Forty times a year we need the pivot on which the head of a lifting arm turns without end; it hangs under the head's floor, takes 4.7 kN m of overturning and about 3.8 kN of weight, and passes air at 6 bar to a G1/2 fitting at each end. Measured down from the floor's underside, a 75 x 10 mm lip seal starts at 65 mm, and two opposed 65 x 100 x 23 tapered roller bearings lie at 78 to 101 and 242 to 265 mm, followed by a KM13 nut with its tab washer. The floor has a 50 mm bore and six clearance holes for M12 on a 130 mm circle, and screw heads 24 mm across must pass down beside the pivot on a 186 mm circle.

Overturning sets the section. The weakest place is the undercut behind the upper bearing, 64.4 mm across with a 19 mm air bore. There 4.7 kN m gives 181 MPa, which 42CrMo4 bears well.

It is turned from bar in one piece with its flange, so no joint lies in the load path. The flange is 160 x 20 mm; the passing screw heads leave 162. Six tapped M12 holes take the floor's screws, the worst pulled with 4 x 4,700 / (6 x 0.13) = 24 kN. A 5 mm spigot centres the flange in the floor.

Below the flange the shaft steps from a 100 mm hub to the 75 mm seal land and the 65 mm seats. An undercut of 1.5 mm radius lets the grinding wheel run out and the cone seat squarely. Between the seats the shaft is 1 mm smaller, so the upper cone, once past the lower seat, slides freely up to its own. The end has an M65 x 2 thread and a slot 8 mm wide for the washer's tab. The air bore is threaded G1/2 at both ends.

The part in build123d (millimetres):

```python
"""Slew spindle. Its bore is the air way from the rotary union to the head, with a G1/2 thread at each end."""

import math
from typing import NamedTuple
from build123d import *

G14 = (13.2, 1.337)
G12 = (21, 1.814)
PIPE_DRILL, PIPE_DEPTH = {G14: 11.8, G12: 19}, 16
RUNNING = 0.05
FIT_M5 = 0.02
LEAD_IN, BREAK = 1, 0.5


class Spindle(NamedTuple):
    """A flanged spindle in two opposed tapered roller bearings. Lengths run from the flange's seat toward the nut."""
    bearing: tuple  # ISO 355: bore, outside, width, width of the cup
    waist: float  # the housing's shoulders, to the bearing's abutment size Da
    undercut: float  # radius of the DIN 509 undercut behind the first cone, and of the cone's own corner
    nut: tuple  # ISO 2982 KM nut and MB washer: outside, thickness, pitch, washer thickness, tab width
    seal: tuple  # ISO 6194: shaft, width
    flange: tuple  # diameter, thickness
    bolts: tuple  # thread, circle, count, first angle
    spigot: tuple  # diameter, length
    hub: tuple  # diameter, end
    first: float  # back of the first cone
    span: float  # from bearing to bearing
    housing: tuple  # diameter, start; it ends with the last bearing, so that nut and washer stand free

    @property
    def last(self):
        return self.first + self.span + self.bearing[2]

    @property
    def end(self):
        return self.last + self.nut[1] + 5


SLEW = Spindle((65, 100, 23, 17.5), 91, 1.5, (85, 12, 2, 1.5, 8), (75, 10), (160, 20), (12, 130, 6, 0), (50, 5), (100, 48), 78, 164, (130, 65))
UNDERCUT_DEPTH, TAB_SLOT_DEPTH = 0.3, 3


def sin(angle):
    return math.sin(math.radians(angle))


def cos(angle):
    return math.cos(math.radians(angle))


def polar(radius, angle):
    return radius * cos(angle), radius * sin(angle)


def facing(origin, way):
    """A place whose z axis points the given way."""
    return Location(Plane(origin, z_dir=way))


def outline(corners, plane=Plane.XY, edge=fillet):
    """A sketch through corners (u, v), or (u, v, size) where the corner is rounded."""
    with BuildSketch(plane) as sketch:
        Polygon(*[corner[:2] for corner in corners], align=None)
        for corner in corners:
            if len(corner) > 2:
                edge(sketch.vertices().sort_by_distance(corner[:2])[0], corner[2])
    return sketch.sketch


def half_section(corners):
    """Half the section of a turned piece: corners (radius, z), or (radius, z, size) where it is chamfered."""
    return outline(corners, Plane.XZ, chamfer)


def on_circle(circle, count, start):
    return [polar(circle / 2, start + k * 360 / count) for k in range(count)]


def bolt_circle(spindle):
    return on_circle(*spindle.bolts[1:])


def relief_w(spindle):
    return 4.15 if spindle.nut[2] == 2 else 3.15


def spindle_piece(spindle, hole_d, bore_d=0):
    r, width, pitch = spindle.bearing[0] / 2, spindle.bearing[2], spindle.nut[2]
    (flange_d, flange_t), (hub_d, hub_end), land = spindle.flange, spindle.hub, spindle.seal[0] / 2
    spigot, foot, bore = (spindle.spigot[0] - RUNNING) / 2, -spindle.spigot[1], bore_d / 2
    free, seat = spindle.first + width + 2, spindle.last - width - 2
    groove, root, ground = spindle.last - BREAK, r - pitch, r + FIT_M5 / 2
    neck = ground - UNDERCUT_DEPTH + spindle.undercut
    with BuildPart() as part:
        revolve(half_section([
            (bore, foot), (spigot, foot, LEAD_IN), (spigot, 0), (flange_d / 2, 0, LEAD_IN), (flange_d / 2, flange_t, LEAD_IN),
            (hub_d / 2, flange_t), (hub_d / 2, hub_end, BREAK), (land, hub_end), (land, spindle.first, LEAD_IN), (neck, spindle.first),
            (neck, spindle.first + spindle.undercut), (ground, spindle.first + spindle.undercut),
            (ground, free), (r - BREAK, free + 2), (r - BREAK, seat - 2), (ground, seat),  # eased between the two cone seats
            (ground, groove - relief_w(spindle)), (root, groove - relief_w(spindle)), (root, groove), (r, groove),  # thread relief
            (r, spindle.end, pitch), (bore, spindle.end)]))
        with Locations((0, 0, spindle.first + spindle.undercut)):
            Torus(neck, spindle.undercut, mode=Mode.SUBTRACT)
        with Locations(*bolt_circle(spindle)):
            Hole(hole_d / 2)
        with BuildSketch(Plane.YZ.offset(r - TAB_SLOT_DEPTH)):  # slot for the tab of the lock washer
            with Locations((0, spindle.end)):
                SlotCenterToCenter(2 * (spindle.end - groove), spindle.nut[4], 90)
        extrude(amount=TAB_SLOT_DEPTH, mode=Mode.SUBTRACT)
    return part.part


with BuildPart() as part:
    add(spindle_piece(SLEW, SLEW.bolts[0], PIPE_DRILL[G12]))
    with Locations(facing((0, 0, -SLEW.spigot[1]), (0, 0, -1)), facing((0, 0, SLEW.end), (0, 0, 1))):
        Hole(G12[0] / 2, PIPE_DEPTH)

result = part.part
```
